Design the top jaw that a lathe user bores to suit each job. Three work together at 120 degrees, and 1,200 a year are needed with new chucks.

Seat: a carrier with serrations 1.5 mm x 60 degrees across its length. An 11.95 mm tongue stands 3 mm above their crests. Two M10 x 25 screws (heads 16 across, 10 high) sit 15 and 35 mm in from the carrier's outer end.

Reach: the carrier's outer end is 88.5 mm from the chuck's axis when open and moves 3.2 mm inward. The jaw can be reset by four serrations either way. In the innermost setting the three must close on 20 mm bar without touching each other.

Scale: the chuck's face lies 1 mm below the carrier's crests. Beside each carrier, on its anticlockwise side as seen from the front, the face has 11 ticks, one a serration. The middle tick is 58.5 mm from the axis and marks the middle setting with the chuck open.

Load: 19.1 kN of grip on each jaw. Mass costs grip at speed. Nothing may stand more than 40 mm above the crests.

The user cuts this jaw on his own lathe, so it stays soft: C45, milled from bar and oiled.

It is 72 long. Four serrations inward and fully closed, its nose stands 88.5 - 6 - 3.2 - 72 = 7.3 mm from the axis, so the jaws close to 14.6 mm and hold 20 mm bar with travel in hand. A square nose 31 wide would hit its neighbours there. Two bevels leave a 13 mm flat and about 6 mm between the jaws.

The height is 32. The screw heads sit in 21.5 mm counterbores, which leaves 11.5 mm above them to be bored away for wide, shallow work. More height would add mass and tilt.

The underside has 37 serrations, which take the grip, and a 12 mm groove for the tongue. A witness line on one side shows the setting.

CAD program (build123d, mm):

```python
"""Soft jaw. The origin is the middle of the outer end, on the crests of the serrations."""

import math
from build123d import *

LEAD_IN = 0.5
TICK_W, TICK_DEPTH = 0.6, 0.28  # engraved with a 90 degree point
SERRATION, SERRATION_ANGLE, SERRATION_LAND = 1.5, 60, 0.3
SERRATION_DEPTH = (SERRATION - SERRATION_LAND) / 2 / math.tan(math.radians(SERRATION_ANGLE / 2))
TONGUE_W = 12
JAW_SCREW_PITCH = 20
SOFT_L, SOFT_W, SOFT_H, SOFT_CHAMFER, SOFT_CORNER = 72, 31, 32, 0.6, 1
NOSE_W, NOSE_BEVEL = 13, 30
SOFT_TEETH, NOSE_RELIEF = 37, 1.5
SOFT_SLOT_DEPTH = 5
JAW_SCREW_END, JAW_BORE_D, JAW_BORE_DEPTH, JAW_HOLE_D = 15, 17.5, 21.5, 11
WITNESS_AT, WITNESS_L = 30, 10  # read against the scale on the face
JAW_SCREWS = [-JAW_SCREW_END, -JAW_SCREW_END - JAW_SCREW_PITCH]  # from the jaw's outer end
NOSE_RELIEF_END = -SOFT_TEETH * SERRATION
UP = (Align.CENTER, Align.CENTER, Align.MIN)


def hole(*steps, mouth=0, point=180):
    """The cutter for a hole down from z = 0, in steps of (diameter, depth), with a chamfered mouth and a point of that angle."""
    r = steps[0][0] / 2
    outline, top = [(0, 0), (r + mouth, 0)] if mouth else [(0, 0)], mouth
    for d, depth in steps:
        outline += [(d / 2, -top), (d / 2, -depth)]
        top = depth
    outline.append((0, -top - steps[-1][0] / 2 * math.tan(math.radians(90 - point / 2))))
    with BuildPart(mode=Mode.PRIVATE) as cutter:
        with BuildSketch(Plane.XZ):
            Polygon(*outline, align=None)
        revolve(axis=Axis.Z)
    return cutter.part


def tick(start, end, width=TICK_W):
    """The cutter for an engraved line in the plane z = 0."""
    start, end = Vector(start), Vector(end)
    with BuildPart(mode=Mode.PRIVATE) as cutter:
        with BuildSketch():
            with Locations((start + end) / 2):
                SlotCenterToCenter((end - start).length, width, rotation=Vector(1, 0).get_signed_angle(end - start, Vector(0, 0, 1)))
        extrude(amount=(TICK_W - width) / 2 - TICK_DEPTH, taper=45)
    return cutter.part


def serration_sketch(first, count, crest, way):
    """V-grooves from x = first inward, in a face at y = crest that looks along way."""
    half = (SERRATION - SERRATION_LAND) / 2
    with BuildSketch(mode=Mode.PRIVATE) as grooves:
        with Locations(*[(first - k * SERRATION, crest) for k in range(count)]):
            Polygon((-half * way, 0), (0, -way * SERRATION_DEPTH), (half * way, 0), align=None)
    return grooves.sketch


def soft_jaw_sketch():
    bevel = (SOFT_W - NOSE_W) / 2 * math.tan(math.radians(NOSE_BEVEL))
    with BuildSketch(mode=Mode.PRIVATE) as plan:
        Polygon((0, -SOFT_W / 2), (0, SOFT_W / 2), (bevel - SOFT_L, SOFT_W / 2), (-SOFT_L, NOSE_W / 2), (-SOFT_L, -NOSE_W / 2), (bevel - SOFT_L, -SOFT_W / 2), align=None)
        chamfer(plan.vertices().group_by(Axis.X)[-1], SOFT_CORNER)
    return plan.sketch


plan, teeth = soft_jaw_sketch(), serration_sketch(-SERRATION / 2, SOFT_TEETH, 0, -1)
screw_hole = hole((JAW_BORE_D, JAW_BORE_DEPTH), (JAW_HOLE_D, SOFT_H), mouth=LEAD_IN)
witness = tick((WITNESS_AT, 0), (WITNESS_AT, WITNESS_L))
with BuildPart() as jaw:
    with BuildSketch():
        add(plan)
    extrude(amount=SOFT_H)
    chamfer(jaw.edges().group_by(Axis.Z)[-1], SOFT_CHAMFER)
    with Locations(*[(x, 0, SOFT_H) for x in JAW_SCREWS]):
        add(screw_hole, mode=Mode.SUBTRACT)
    Box(2 * SOFT_L, TONGUE_W, SOFT_SLOT_DEPTH, align=UP, mode=Mode.SUBTRACT)
    with Locations((NOSE_RELIEF_END, 0)):
        Box(SOFT_L, SOFT_W, NOSE_RELIEF, align=(Align.MAX, Align.CENTER, Align.MIN), mode=Mode.SUBTRACT)
    with BuildSketch(Plane.XZ):
        add(teeth)
    extrude(amount=SOFT_W, both=True, mode=Mode.SUBTRACT)
    with Locations(Plane(origin=(0, SOFT_W / 2, 0), x_dir=(-1, 0, 0), z_dir=(0, 1, 0))):
        add(witness, mode=Mode.SUBTRACT)

result = jaw.part
```
